- Holds an encoder's light source and circuit board round a spinning glass disc, and keeps dust off the disc. 20,000 a year.
- Datum: the bracket face it stands on, and the shaft's axis. Room to radius 25.
- Bracket: M2 threads at x ±20.8; 2.05 mm holes on the same radius at 60° and 240°.
- Board: underside at 11.5 mm. Over the same points it has 2.6 mm screw holes and 2.45 mm locating holes, so that it can shift 0.3 mm.
- Disc: 31 mm across, from 8 to 9 mm high, on a 16 mm hub.
- Light source: 4.7 mm can with a 5.4 mm rim at its base, axis at (0, -13.5). The rim's upper face sits at 2.2 mm, the lens ends at 7 mm. Two leads run outward beneath it and up to the board at y = -21.5.
- The hub's set screw, 5.7 mm high, must be reachable from the side at 198°.
- A feeler must reach the gap above the disc, 9 to 9.15 mm high, at the light source.

Light source, disc and board must agree in height and place, so one moulding carries both fixed parts. PBT-GF30 keeps its size when warm.

A ring of 19 mm outer radius and 1.8 mm wall surrounds the disc with at least 1.7 mm to spare. Two columns take the screws, which run through board and holder into the bracket. Pegs of 1.85 mm at both ends locate the holder below and guide the board above.

The light source presses in from below until its rim seats. Its bore narrows from 4.92 mm at the rim's seat to 4.76 mm at the top, with three ribs that leave 4.61 mm between them. They crush a little, and so grip a 4.7 mm can without a tight bore. A channel underneath leads the wires out. The block ends at 7 mm, 1 mm under the disc.

The window for the set screw opens at the foot, and the feeler's slot at the top. Every opening thus faces along the mould's pull, and no slide is needed.

CAD program (CadQuery, mm):

```python
"""Encoder holder. A dust ring round the disc that holds the emitter below it and the board above it.

The bracket face that it stands on lies at z = 48, and the shaft's axis is z.
"""

import cadquery as cq
from math import cos, radians, sin, tan

DRAFT, CORE_DRAFT = 1, 3  # walls lean so that they leave the die
SLOPE = tan(radians(DRAFT))
ENCODER_FACE = 48
KEY_ANGLE = 198
DISC_T = 1
DISC_Z = 56
TRACK_R = 13.5
OPTICAL_GAP = 0.15
MASK_T = 0.6
DETECTOR_H = 1.75
HOLDER_R = 19
HOLDER_WALL = 1.8
COLUMN_R = 20.8
COLUMN_D = 5
HOLDER_HOLE = 2.3
HOLDER_PEG_D, HOLDER_PEG_H, HOLDER_PEG_ANGLE, WINDOW_W, WINDOW_TO = 1.85, 1.2, 60, 4, 55.5
FEELER_W, FEELER_FROM = 4, 56.5  # a slot in line with the optical gap
LED_D = 4.7
LED_RIM_D = 5.4
LED_RIM_T = 0.4
LED_Z = 49.8
LED_BLOCK_W = 9
LED_BLOCK_TO = 55
LED_SEAT = LED_Z + LED_RIM_T
CRUSH_RIBS, CRUSH_R, CRUSH_LEAD_IN, LED_FIT = 3, 0.4, 1, 0.09  # the emitter is pressed in between ribs, up to its rim
ENCODER_BOARD_Z = DISC_Z + DISC_T + OPTICAL_GAP + MASK_T + DETECTOR_H
COLUMNS = [(COLUMN_R, 0), (-COLUMN_R, 0)]


def polar(r, angle):
    return r * cos(radians(angle)), r * sin(radians(angle))


HOLDER_PEGS = [polar(COLUMN_R, HOLDER_PEG_ANGLE + 180 * k) for k in range(2)]


def level(z):
    return cq.Workplane("XY", origin=(0, 0, z))


def section(corners):
    """A half section through corners (radius, z), to revolve about z."""
    return cq.Workplane("XZ").polyline(corners).close()


def column(inner, outer, width, top, angle):
    """A drafted block that stands on the bracket, between two radii along the direction at angle."""
    outline = (
        cq.Sketch()
        .push([((inner + outer) / 2, 0)])
        .rect(outer - inner, width)
        .reset()
        .vertices()
        .fillet(1)
    )
    return (
        level(ENCODER_FACE)
        .placeSketch(outline)
        .extrude(top - ENCODER_FACE, taper=DRAFT)
        .rotate((0, 0, 0), (0, 0, 1), angle)
    )


def holder_skin():
    lean, inner = (ENCODER_BOARD_Z - ENCODER_FACE) * SLOPE, HOLDER_R - HOLDER_WALL
    skin = section([
        (inner, ENCODER_FACE),
        (HOLDER_R, ENCODER_FACE),
        (HOLDER_R - lean, ENCODER_BOARD_Z),
        (inner + lean, ENCODER_BOARD_Z),
    ]).revolve(360, (0, 0, 0), (0, 1, 0))
    feeler_slot = (
        level(FEELER_FROM)
        .center(HOLDER_R / 2, -TRACK_R)
        .rect(HOLDER_R, FEELER_W)
        .extrude(ENCODER_BOARD_Z - FEELER_FROM, taper=-CORE_DRAFT)
    )
    skin = skin.cut(feeler_slot)
    for width, angle in ((COLUMN_D, 0), (HOLDER_PEG_D + 1.2, HOLDER_PEG_ANGLE)):
        for turn in (angle, angle + 180):
            skin = skin.union(column(inner + 0.2, COLUMN_R + width / 2, width, ENCODER_BOARD_Z, turn))
    skin = skin.union(column(TRACK_R - LED_BLOCK_W / 2, HOLDER_R - 0.6, LED_BLOCK_W, LED_BLOCK_TO, 270))
    pegs = (
        level(ENCODER_BOARD_Z)
        .pushPoints(HOLDER_PEGS)
        .circle(HOLDER_PEG_D / 2)
        .extrude(HOLDER_PEG_H, taper=CORE_DRAFT)
    )
    lower_pegs = pegs.mirror("XY", (0, 0, (ENCODER_FACE + ENCODER_BOARD_Z) / 2))
    return skin.union(pegs).union(lower_pegs)


rib = section([
    (0, LED_SEAT),
    (CRUSH_R, LED_SEAT + CRUSH_LEAD_IN),
    (CRUSH_R, LED_BLOCK_TO),
    (0, LED_BLOCK_TO),
]).revolve(360, (0, 0, 0), (0, 1, 0))

holder = holder_skin().cut(
    level(ENCODER_FACE)
    .pushPoints(COLUMNS)
    .circle(HOLDER_HOLE / 2 + 0.2)
    .extrude(ENCODER_BOARD_Z - ENCODER_FACE, taper=DRAFT)
)

# The emitter's bore with its crush ribs, the seat of its rim, and the channel for its leads
holder = holder.cut(
    level(ENCODER_FACE)
    .center(0, -TRACK_R)
    .circle(LED_D / 2 + 0.15)
    .extrude(LED_BLOCK_TO - ENCODER_FACE, taper=DRAFT)
)
for k in range(CRUSH_RIBS):
    x, y = polar((LED_D - LED_FIT) / 2 + CRUSH_R, 90 + 360 / CRUSH_RIBS * k)
    holder = holder.union(rib.translate((x, y - TRACK_R, 0)))
holder = holder.cut(
    level(ENCODER_FACE)
    .center(0, -TRACK_R - 4)
    .slot2D(8 + LED_RIM_D + 0.5, LED_RIM_D + 0.5, 90)
    .extrude(LED_SEAT - ENCODER_FACE, taper=CORE_DRAFT)
)

# Window to the hub's set screw, for service
holder = holder.cut(
    level(ENCODER_FACE)
    .center(HOLDER_R - 1, 0)
    .rect(6, WINDOW_W)
    .extrude(WINDOW_TO - ENCODER_FACE, taper=CORE_DRAFT)
    .rotate((0, 0, 0), (0, 0, 1), KEY_ANGLE)
)

result = holder
```
